At the open rear end of a drone's boom, a hanging motor swings from straight down to straight aft. This mount holds its two bearings and its servo; 30 are needed a year. From the tilt axis, with x forward: the bearings are flanged, 15 mm outside and 4 wide, on a 10 mm shaft, with a 9 mm wide hub between them. The motor's plate swings round at 11 mm from the axis and should meet a stop 1° past each end. The servo, 35.5 × 15 × 28 mm, has its shaft at x 48, its output face 8.5 mm left of the centre line and lug holes at 42.5 × 7.5 mm. The boom gives a pad 10.8 mm below the axis, another 11 mm above it, and screw holes from below: M2.5 at x 30, 3 mm right of the centre line, and M3 at x 65.5, on it. Loads are 22 N of thrust, 2.2 N m of tilt torque and 2.1 N m across the axis from the spinning rotor. Snow gets in.

With bearings only about 15 mm apart, 2.1 N m across the axis means some 140 N on each, so the seats must be stiff and truly in line. I mill the fork from 7075-T6 and bore both seats in one pass. Bearing and servo mounts in one piece also fix the 48 mm between their axes, which a printed boom wouldn't hold through a change of 70 K.

The cheeks are 4 mm thick and 9.6 mm apart, leaving 0.3 mm beside the hub on each side. Their outside is rounded to 10.8 mm radius where the motor's plate passes at 11. The square upper corner and the floor are left as end stops, so no separate pins are needed.

A 3 mm floor joins the cheeks to two posts for the servo's lugs. The fork is 17.6 mm wide, slides in from behind between the boom's pads, and is held by two threads in its floor. Anodising protects it from wet snow.

CAD program (FreeCAD, mm):

```python
"""Tail fork."""

import FreeCAD as App
import Part
from FreeCAD import Vector

Y, Z = Vector(0, 1, 0), Vector(0, 0, 1)
SIDES = (1, -1)  # left, right
FAR = 60  # a cut or a rib that runs right through
LEAD_IN = 0.3
BEARING_D = 15
RETAINED = 0.02  # room for retaining compound
BEARING_SEAT = BEARING_D + RETAINED
SERVO_FRONT = 7.5
SERVO_BACK = 28
SERVO_T = 15
SERVO_LUGS, SERVO_LUG_T, SERVO_LUG_Z, SERVO_PITCH = 50, 2, -7, (42.5, 7.5)  # its two end lugs, and their four holes
SERVO_MIDDLE, SERVO_SEAT = (SERVO_FRONT - SERVO_BACK) / 2, SERVO_LUG_Z - SERVO_LUG_T
SERVO_ENDS = [SERVO_MIDDLE + side * SERVO_PITCH[0] / 2 for side in SIDES]
SERVO_HOLES = [(x, side * SERVO_PITCH[1] / 2) for x in SERVO_ENDS for side in SIDES]
SERVO_PLAY = 0.4
CHEEK_IN, CHEEK_OUT, CHEEK_R, CHEEK_END = 4.8, 8.8, 10.8, 11.2
FORK_GAP, FORK_L, FORK_FLOOR = 10.6, 69, -7.8
FORK_SCREWS = [(30, -3), (65.5, 0)]
TAIL_SERVO_X, TAIL_SERVO_Y = 48, 8.5  # two equal cranks and a link tilt the tail: no teeth lie in the open end of the boom


def block(xs, ys, zs):
    """A box between two x, two y and two z; one number stands for plus and minus."""
    spans = [s if isinstance(s, tuple) else (-s, s) for s in (xs, ys, zs)]
    return Part.makeBox(*(b - a for a, b in spans), Vector(*(a for a, b in spans)))


def pin(d, length, at, along):
    return Part.makeCylinder(d / 2, length, at, along)


def round_end(box, x, r):
    """Round the two upright edges of a box at its end x."""
    edges = [e for e in box.Edges if abs(e.CenterOfMass.x - x) < 1e-6 and abs(e.CenterOfMass.y) > 1]
    return box.makeFillet(r, edges)


def lead_in(d, at, outward, size=LEAD_IN):
    return Part.makeCone(d / 2 + size, d / 2 + size - 1, 1, at, outward * -1)


FORK_CHEEKS = [tuple(sorted((side * CHEEK_IN, side * CHEEK_OUT))) for side in SIDES]
FORK_LUGS, FORK_BAY = TAIL_SERVO_Y + SERVO_SEAT, (TAIL_SERVO_X - SERVO_BACK - SERVO_PLAY, TAIL_SERVO_X + SERVO_FRONT + SERVO_PLAY)
FORK_POSTS = [(-CHEEK_R, FORK_BAY[0]),  # the servo's lugs bear on these; the rear one runs into the right cheek
              (FORK_BAY[1], TAIL_SERVO_X + SERVO_MIDDLE + SERVO_LUGS / 2)]
FORK_SERVO_HOLES = [(TAIL_SERVO_X + x, z) for x, z in SERVO_HOLES]

fork = round_end(block((-CHEEK_R, FORK_L), CHEEK_OUT, (-CHEEK_R, FORK_FLOOR)), FORK_L, 2)
cheeks = [block((-CHEEK_R, CHEEK_END), ys, (FORK_FLOOR, CHEEK_R)) for ys in FORK_CHEEKS]
posts = [block(xs, (-CHEEK_OUT, FORK_LUGS), (FORK_FLOOR, SERVO_T / 2)) for xs in FORK_POSTS]
fork = fork.multiFuse(cheeks + posts).removeSplitter()

# the gap between the cheeks
fork = fork.cut(round_end(block((-FAR, FORK_GAP), CHEEK_IN, FAR), FORK_GAP, 2.6))

# the motor's plate swings round the cheeks, and stops 1 degree past each end on the floor and on their square corner
swing = block((-FAR, 0), FAR, (-FAR, 0))
swing = swing.cut(pin(2 * CHEEK_R, 2 * FAR, Vector(0, -FAR, 0), Y))
fork = fork.cut(swing)

fork = fork.cut(pin(BEARING_SEAT, 2 * FAR, Vector(0, -FAR, 0), Y))  # both seats in one bore
for side in SIDES:
    fork = fork.cut(lead_in(BEARING_SEAT, Vector(0, side * CHEEK_OUT, 0), Y * side))
for x, z in FORK_SERVO_HOLES:
    fork = fork.cut(pin(2, FORK_LUGS + CHEEK_OUT, Vector(x, -CHEEK_OUT, z), Y))  # M2
for d, (x, y) in zip((2.5, 3), FORK_SCREWS):
    fork = fork.cut(pin(d, FORK_FLOOR + CHEEK_R, Vector(x, y, -CHEEK_R), Z))  # M2.5 and M3

result = fork.removeSplitter()
Part.show(result)
```
